- Splits one vacuum line between two suction cups and gives a vacuum switch its signal.
- Mounted on a vertical plate; datum is the centre of the mounting face, x sideways, y up.
- Held by two M5 screws from the glass side, through it into the plate's threads at x ±16, y −13, which need 5 mm of a 30 mm screw.
- Supply: G1/4 fitting for 10 mm hose, from below at x 0.
- Cups: one G1/4 fitting for 8 mm hose on each side.
- Switch: M5 fitting for 4 mm tube, from above.
- Room: 57 mm between the upper and lower nuts on the plate, and 57 mm from plate to glass.
- Vacuum to 0.8 bar, no outside load. 150 a year.

Four ports in four directions suit a small drilled block. It is sawn from 6061 flat bar, drilled and tapped.

At 25 mm thick, it leaves 5.9 mm of wall beside each G1/4 thread and 5 mm of screw for the plate. An 8 mm bore runs straight from one cup port to the other. A 7 mm drilling from below and the switch port's drilling from above both end in it, so there are no cross holes to plug.

The cup ports lie 6 mm above centre. That leaves the lower half to the screws, which pass 6.7 mm from the supply thread. At 48 x 45 mm the block fits between the nuts.

The model, in CadQuery:

```python
"""Distributor."""

import math
import cadquery as cq

M5 = dict(d=5, pitch=0.8, core=4.2, clear=5.5)
G14 = dict(d=13.16, pitch=1.337, core=11.8, clear=13.6)  # G1/4 to ISO 228: the air and vacuum ports, but for the M5 sensing taps
PORT_TAP, PORT_DRILL, PORT_BORE = 12, 16, 8
SIDES = (-1, 1)
SPLITTER_W, SPLITTER_H, SPLITTER_T, SPLITTER_RUN = 48, 45, 25, 6  # the distributor
SPLITTER_SCREWS, SPLITTER_FEED, SENSE_TAP, SENSE_DRILL = [(-16, -13), (16, -13)], 7, 6, 14
RIGHT = (1, 0, 0)
BACK = (0, 1, 0)
FRONT = (0, -1, 0)


def facing(point, out):
    """A plane on a face, with z pointing out of it."""
    return cq.Plane(origin=point, xDir=BACK if out[0] else RIGHT, normal=out)


def bore(d, depth, at):
    """A flat-ended hole."""
    return cq.Workplane(at).circle(d / 2).extrude(-depth)


def drill_point(d):
    return d / 2 / math.tan(math.radians(59))


def drilled(d, depth, at):
    drill = (
        cq.Workplane("XZ")
        .polyline([(0, 0), (d / 2, 0), (d / 2, -depth), (0, -depth - drill_point(d))])
        .close()
        .revolve(360, (0, 0), (0, 1))
    )
    return cq.Workplane(obj=drill.val().moved(at.location))


def tapped(thread, depth, drill_depth, at):
    return drilled(thread["core"], drill_depth, at).union(bore(thread["d"], depth, at))


SPLITTER_OUTS = [facing((-s * SPLITTER_W / 2, SPLITTER_RUN, SPLITTER_T / 2), (-s, 0, 0)) for s in SIDES]
SPLITTER_IN = facing((0, -SPLITTER_H / 2, SPLITTER_T / 2), FRONT)
SPLITTER_SENSE = facing((0, SPLITTER_H / 2, SPLITTER_T / 2), BACK)

distributor = cq.Workplane("XY").box(SPLITTER_W, SPLITTER_H, SPLITTER_T, centered=(True, True, False))
for port in (*SPLITTER_OUTS, SPLITTER_IN):
    distributor = distributor.cut(tapped(G14, PORT_TAP, PORT_DRILL, port))
distributor = (
    distributor
    .cut(bore(PORT_BORE, SPLITTER_W, SPLITTER_OUTS[0]))
    .cut(drilled(SPLITTER_FEED, SPLITTER_H / 2 + SPLITTER_RUN, SPLITTER_IN))
    .cut(tapped(M5, SENSE_TAP, SENSE_DRILL, SPLITTER_SENSE))
    .faces(">Z")
    .workplane(origin=(0, 0, 0))
    .pushPoints(SPLITTER_SCREWS)
    .hole(M5["clear"])
)

result = distributor
```
